- Upper mounting surface of a small classroom robot chassis. It carries a controller card of 100 x 50 mm flat on top and covers a driver card below.
- Stands on four posts with M3 tapped ends. From the deck's centre they are at x = ±35, y = ±14 mm.
- The base plate below has wire holes on a 14 mm square grid, one of them at x = 7, y = 7, and a 3.4 mm hole for M3 midway between each two neighbours. Wires and long screws should pass straight through both.
- M3 fixing points at most 20 mm apart; wire bundles 6 mm thick must pass.
- Load up to 10 N anywhere between the posts. Handled by pupils, indoors.
- 3,000 a year, cheap.

The card needs 100 x 50 mm, and eight by four cells of the 14 mm grid give 112 x 56 mm. Each cell has a 7.6 mm wire hole in line with the base's, and a 3.4 mm hole for M3 sits midway between neighbours. That leaves 1.5 mm of metal between large and small holes.

The card must lie flat, so the four post holes are countersunk from above to 5.6 mm. This suits small-head M3 screws and still leaves 0.4 mm beside the large holes; a wider countersink would soon break into them.

Laser cutting 5052 sheet needs no tool for 84 holes. At 3.5 mm thick, 10 N at mid-span gives 10 x 70 / 4 = 175 N mm, under 6 MPa across a full column of holes, so strength is ample. The outer corners have a 4 mm radius, and the plate is tumbled and powder coated for pupils' hands.

CAD program (CadQuery, mm):

```python
"""Deck."""

import cadquery as cq

grid = 14
columns = 8
base_rows = 10
deck_rows = 4
plate_t = 3.5
plate_corner = 4
large_hole = 7.6
m3_hole = 3.4  # ISO 273 medium clearance for M3
countersink_d = 5.6  # sinks a small-head M3 flush and leaves a land beside the large holes
deck_y = -(base_rows - deck_rows) * grid / 2
post_x = 2.5 * grid
post_y = (deck_y - grid, deck_y + grid)


def plate_holes(rows):
    """Centre and diameter of each hole in a plate of so many rows."""
    fields = [(columns, rows, large_hole), (columns - 1, rows, m3_hole), (columns, rows - 1, m3_hole)]
    return [(grid * (i - (nx - 1) / 2), grid * (j - (ny - 1) / 2), d) for nx, ny, d in fields for j in range(ny) for i in range(nx)]


def perforated(rows):
    plate = (
        cq.Workplane("XY")
        .rect(columns * grid, rows * grid)
        .extrude(plate_t)
        .edges("|Z")
        .fillet(plate_corner)
    )
    for size in (large_hole, m3_hole):
        places = [(x, y) for x, y, d in plate_holes(rows) if d == size]
        plate = plate.faces(">Z").workplane(origin=(0, 0, plate_t)).pushPoints(places).hole(size)
    return plate


post_places = [(side * post_x, y) for side in (1, -1) for y in post_y]

result = (
    perforated(deck_rows)
    .faces(">Z")
    .workplane(origin=(0, 0, plate_t))
    .pushPoints([(x, y - deck_y) for x, y in post_places])
    .cskHole(m3_hole, countersink_d, 90)
)
```
